The head of a small solar robot holds the panel and aims it. Sizes in mm from the tilt axis and the middle plane; 100,000 a year.
- Panel: 47 x 20 x 2.4 with sloping upper edges, fitted by a child without tools, pads underneath.
- Two lead tabs, 4 wide and 1.2 high, 7 either side of the middle and 20.6 behind the axis, each pinned from below by a 2 x 6 screw.
- Body: two sprung sockets, 2.85 between flats, open 4.0 either side of the middle, 7.5 deep. The body is 33 long, centred on the axis, with corners rounded 2, and its top is 2.7 above it.
- Tilt: at least 20° each way.
- Face: two 3.1 pegs, 25.8 apart and 4.2 long, pushed in from the front.
- The legs' links swing past 15.6 from the middle. Play can bring them 1.4 closer; their edges are bevelled 0.9.

A tray with springy details points to ABS, injection moulded. It measures 50 x 22.6 mm with 1.1 mm walls. Its underside stands 9 mm above the axis, which gives about 26° of tilt before it meets the body.

The panel slides in from the front under four wedge-shaped lips. A tongue 9.8 mm wide and 1 thick ducks under it, then rises 0.5 mm in front of its edge. The tabs lie in pockets over two screw bosses.

A hollow neck carries the tilt pegs. They are 3 mm across and parallel for only their first 1.5 mm, so they bear near the free ends of the jaws, where these spring most.

Four lugs stand at the corners, and the front pair takes the face. They reach 15.4 mm out, only 0.2 short of the links, so each has a 0.5 mm lead-in at 30°; with the links' own bevel that covers the 1.4 mm. Windows let steel from both halves form lugs, lips and pegs, and the mould needs no slides.

CAD program (CadQuery, mm):

```python
"""Panel support."""

from math import copysign, radians, tan
import cadquery as cq

RIB = 1.0
LEAD = 0.3
DRAFT, STEEP = 0.6, 2.0  # on pins and ribs; on the low blocks under the tabs' pockets and, doubled, on the tilt pegs
FLOAT = 0.2
PEG_D = 3.0
SCREW_L = 6.0
PILOT_D = 1.6
SCREW_TIP_D = 0.4
CORNERS = [(i, j) for i in (-1, 1) for j in (-1, 1)]
WELL_D = 4.5
SOCKET_R = 2.5
SOCKET_Z = 12.9
RAMP = 30
LUG_BEVEL = 0.5
TRAY_L, TRAY_W, TRAY_WALL, TRAY_UNDER, TRAY_FLOOR = 50.0, 22.6, 1.1, 9.0, 10.4
LUG_L, LUG_WINDOW, LUG_LAND, LUG_Z = 9.0, 3.8, 1.3, TRAY_UNDER + SOCKET_R
TRAY_TOP = LUG_Z + SOCKET_R
NECK_W, NECK_L, NECK_HOLLOW, TILT_PEG_TIP, PEG_WINDOW = 7.6, 5.3, (5.1, 3.1), 7.4, (4.6, 4.0)
LIP_L, LIP_W, LIP_T, LIP_R, LIPS_Y, LIP_WINDOW = 6.7, 3.2, 1.0, 0.9, (-9.9, 11.4), (4.1, 8.7)
LIP_HAUNCH = (2.2, 1.1)  # width and depth of the wedge under each lip
TONGUE_W, TONGUE_L, TONGUE_SLOT, CATCH_H = 9.8, 9.3, 1.5, 0.7
TONGUE_T, PANEL_Y = 1.0, -0.3  # the panel lies forward, on the catch
CONTACT_X, CONTACT_Y, CONTACT_BOSS_D, CONTACT_BOSS_Z, LEAD_SLOT = 7.0, 20.6, 6.8, 2.5, 3.3
TAB_W = 4.0
TAB_T = 0.15
TAB_H = 1.2
TAB_HOLE_D = 0.8
FOLD_Y = -3.6
FOLD_R = 0.3
TAB_END = 2.6
PANEL_L = 47.0
BOARD_T = 0.8
RESIN_T = 1.6
PANEL_Z = TRAY_TOP - LIP_T - RESIN_T - BOARD_T
TAB_Z = PANEL_Z - TAB_H  # the floor of the tab's pocket
CONTACT_SEAT = TAB_Z + (TAB_HOLE_D - SCREW_TIP_D) - SCREW_L  # the head seats as the point fills the tab's hole


def turned(*outline):
    """The solid that an outline of (radius, z) sweeps about Z."""
    return cq.Workplane("XZ").polyline(outline).close().revolve(360, (0, 0, 0), (0, 1, 0))


def flank(d, start, end, draft, land=0.0):
    """(radius, z) along a pin or hole: parallel over the land that grips, then drafted."""
    way, length = copysign(1, end - start), abs(end - start)
    land = min(land, length)
    bend = [(d / 2, start + way * land)] if 0 < land < length else []
    return way, [(d / 2, start), *bend, (d / 2 - (length - land) * tan(radians(draft)), end)]


def pin(d, root, tip, draft=DRAFT, land=0.0):
    """A post along Z, d across at its root, with a lead-in at its tip."""
    way, (*side, (r, _)) = flank(d, root, tip, draft, land)
    return turned((0, root), *side, (r, tip - way * LEAD), (r - LEAD, tip), (0, tip))


def bore(d, mouth, floor, draft=0.0):
    """A cored hole along Z, d across at its mouth, with a lead-in there."""
    way, (_, *side) = flank(d, mouth, floor, draft)
    return turned((0, mouth), (d / 2 + LEAD, mouth), (d / 2, mouth + way * LEAD), *side, (0, floor))


def rib(length, width, root, tip, draft=DRAFT):
    """A drafted block along Z, length by width at its root."""
    plane = cq.Plane(origin=(0, 0, root), xDir=(1, 0, 0), normal=(0, 0, copysign(1, tip - root)))
    return cq.Workplane(plane).rect(length, width).extrude(abs(tip - root), taper=draft)


def trough(r, length, depth):
    """A round-bottomed shape along X whose straight sides run depth along Z."""
    return (
        cq.Workplane("YZ")
        .moveTo(-r, 0)
        .lineTo(-r, depth)
        .lineTo(r, depth)
        .lineTo(r, 0)
        .threePointArc((0, -r if depth > 0 else r), (-r, 0))
        .close()
        .extrude(length)
    )


LUG_PLACES = [(i * SOCKET_Z, j * (TRAY_L - LUG_L) / 2, LUG_Z) for i, j in CORNERS]


def lug_cores(above):
    """A lug's hole is cored from below at its ends and from above in its middle."""
    r, end = PEG_D / 2, (LUG_L - LUG_WINDOW) / 2
    runs, way = ([(-LUG_WINDOW / 2, LUG_WINDOW)], 1) if above else ([(-LUG_L / 2, end), (LUG_WINDOW / 2, end)], -1)
    cores = []
    for x, y, z in LUG_PLACES:
        for start, length in runs:
            core = trough(r, length, way * SOCKET_R).rotate((0, 0, 0), (0, 0, 1), 90).translate((x, y + start, z))
            relief = cq.Workplane("XY").box(2 * r, length, SOCKET_R - LUG_LAND).translate(
                (x + copysign(r, x), y + start + length / 2, z + way * (SOCKET_R + LUG_LAND) / 2)
            )  # leaves the outer wall a land
            cores.append(core.union(relief))
    return cores


def lead_slots():
    return [
        rib(LEAD_SLOT, 3 * TRAY_WALL, TRAY_TOP, TAB_Z).translate((way * CONTACT_X, TRAY_L / 2 - TRAY_WALL, 0))
        for way in (-1, 1)
    ]


def tray_room():
    """Where the panel lies, open at the front, and the two slots for the leads."""
    room = rib(TRAY_W - 2 * TRAY_WALL + 0.1, TRAY_L, TRAY_TOP, TRAY_FLOOR).translate((0, -TRAY_WALL, 0))
    return [room, *lead_slots()]


POCKET_FRONT, POCKET_REAR = FOLD_Y - FOLD_R - TAB_T - FLOAT, TAB_END + FLOAT


def tab_pockets():
    return [
        rib(TAB_W + 2 * FLOAT, POCKET_REAR - POCKET_FRONT, TRAY_FLOOR, TAB_Z).translate(
            (way * CONTACT_X, CONTACT_Y + (POCKET_FRONT + POCKET_REAR) / 2, 0)
        )
        for way in (-1, 1)
    ]


def lip_windows():
    x = TRAY_W / 2 - TRAY_WALL - LIP_WINDOW[0] / 2 + 0.1
    return [
        rib(*LIP_WINDOW, TRAY_UNDER, TRAY_TOP - LIP_T).translate((way * x, y, 0))
        for way in (-1, 1)
        for y in LIPS_Y
    ]


def neck_cores():
    """The neck's hollow, and the windows through which the pegs' upper halves are formed."""
    x = NECK_W / 2 + PEG_WINDOW[0] / 2 - 0.2
    return [
        rib(*NECK_HOLLOW, TRAY_FLOOR, 0, draft=1),
        *[rib(*PEG_WINDOW, TRAY_FLOOR, 0, draft=1).translate((way * x, 0, 0)) for way in (-1, 1)],
    ]


inner = TRAY_W / 2 - TRAY_WALL
low = (True, True, False)
tray = cq.Workplane("XY", origin=(0, 0, TRAY_UNDER)).box(TRAY_W, TRAY_L, TRAY_TOP - TRAY_UNDER, centered=low)

# Four lugs; the face plugs into the front pair
for x, y, z in LUG_PLACES:
    lug = (
        trough(SOCKET_R, LUG_L, SOCKET_Z - inner)
        .rotate((0, 0, 0), (1, 0, 0), -90 if x > 0 else 90)
        .rotate((0, 0, 0), (0, 0, 1), 90)
        .translate((x, y - LUG_L / 2, z))
    )
    tray = tray.union(lug)
for core in tray_room() + lug_cores(True) + lug_cores(False):
    tray = tray.cut(core)

# a lead-in for the links at each lug's inner end
crest, end = SOCKET_Z + SOCKET_R, TRAY_L / 2 - LUG_L
for i, j in CORNERS:
    bevel = (
        cq.Workplane("XY", origin=(0, 0, TRAY_UNDER))
        .polyline([
            (i * (crest - LUG_BEVEL), j * end),
            (i * (crest + LUG_BEVEL), j * end),
            (i * (crest + LUG_BEVEL), j * (end + 2 * LUG_BEVEL / tan(radians(RAMP)))),
        ])
        .close()
        .extrude(TRAY_TOP - TRAY_UNDER)
    )
    tray = tray.cut(bevel)

# Lips over the panel
lip = cq.Workplane("XY").box(LIP_W + 1, LIP_L, LIP_T, centered=low).edges("|Z").fillet(LIP_R)
for way in (-1, 1):
    for y in LIPS_Y:
        tray = tray.union(lip.translate((way * (inner - LIP_W / 2 + 0.5), y, TRAY_TOP - LIP_T)))
for window in lip_windows():
    tray = tray.cut(window)
root, under = inner + FLOAT, TRAY_TOP - LIP_T
for y in LIPS_Y:  # each is a wedge that follows the panel's sloping edge
    for way in (-1, 1):
        haunch = (
            cq.Workplane("XZ", origin=(0, y + LIP_L / 2, 0))
            .polyline([(way * (root - LIP_HAUNCH[0]), under), (way * root, under - LIP_HAUNCH[1]), (way * root, under)])
            .close()
            .extrude(LIP_L)
        )
        tray = tray.union(haunch)

# The tongue ducks as the panel slides in, and its catch rises behind it
slots = (
    cq.Workplane("XY", origin=(0, 0, TRAY_UNDER))
    .pushPoints([(way * (TONGUE_W + TONGUE_SLOT) / 2, -TRAY_L / 2) for way in (-1, 1)])
    .slot2D(2 * TONGUE_L, TONGUE_SLOT, 90)
    .extrude(TRAY_FLOOR - TRAY_UNDER)
)
thinning = cq.Workplane("XY", origin=(0, -TRAY_L / 2, TRAY_UNDER)).box(
    TONGUE_W + TONGUE_SLOT, 2 * (TONGUE_L - TONGUE_SLOT / 2), TRAY_FLOOR - TRAY_UNDER - TONGUE_T, centered=low
)
nose, back, top = -TRAY_L / 2, PANEL_Y - PANEL_L / 2, TRAY_FLOOR + CATCH_H
catch = (
    cq.Workplane("YZ", origin=(-TONGUE_W / 2, 0, 0))
    .polyline([(nose, TRAY_FLOOR), (back, TRAY_FLOOR), (back, top), (back - 0.3, top), (nose, TRAY_FLOOR + 0.2)])
    .close()
    .extrude(TONGUE_W)
)
tray = tray.cut(slots).cut(thinning).union(catch)

# Each lead's tab lies in a pocket over a screw boss; the floor is sunk under it
block = rib(
    TAB_W + 2 * (FLOAT + RIB), TRAY_L / 2 - CONTACT_Y - POCKET_FRONT + RIB / 2, TRAY_UNDER, TAB_Z - RIB, draft=STEEP
).translate((0, (TRAY_L / 2 - CONTACT_Y + POCKET_FRONT - RIB / 2) / 2, 0))
for x in (CONTACT_X, -CONTACT_X):
    at = (x, CONTACT_Y, 0)
    tray = (
        tray.union(block.translate(at))
        .union(pin(CONTACT_BOSS_D, TRAY_UNDER, CONTACT_BOSS_Z).translate(at))
        .cut(bore(WELL_D - 0.2, CONTACT_BOSS_Z, CONTACT_SEAT, DRAFT).translate(at))
        .cut(bore(PILOT_D, CONTACT_SEAT, TRAY_FLOOR).translate(at))
    )
for core in tab_pockets() + lead_slots():
    tray = tray.cut(core)

# The neck and its two pegs
tray = tray.union(rib(NECK_W + 0.2, NECK_L + 0.2, TRAY_UNDER, 0))
tray = tray.union(trough(NECK_L / 2, NECK_W, 0.5).translate((-NECK_W / 2, 0, 0)))
for core in neck_cores():
    tray = tray.cut(core)
peg = pin(PEG_D, NECK_W / 2 - 0.5, TILT_PEG_TIP, draft=2 * STEEP, land=2.0)  # only its land bears, at the jaws' free ends
for angle in (90, -90):
    tray = tray.union(peg.rotate((0, 0, 0), (0, 1, 0), angle))

result = tray
```
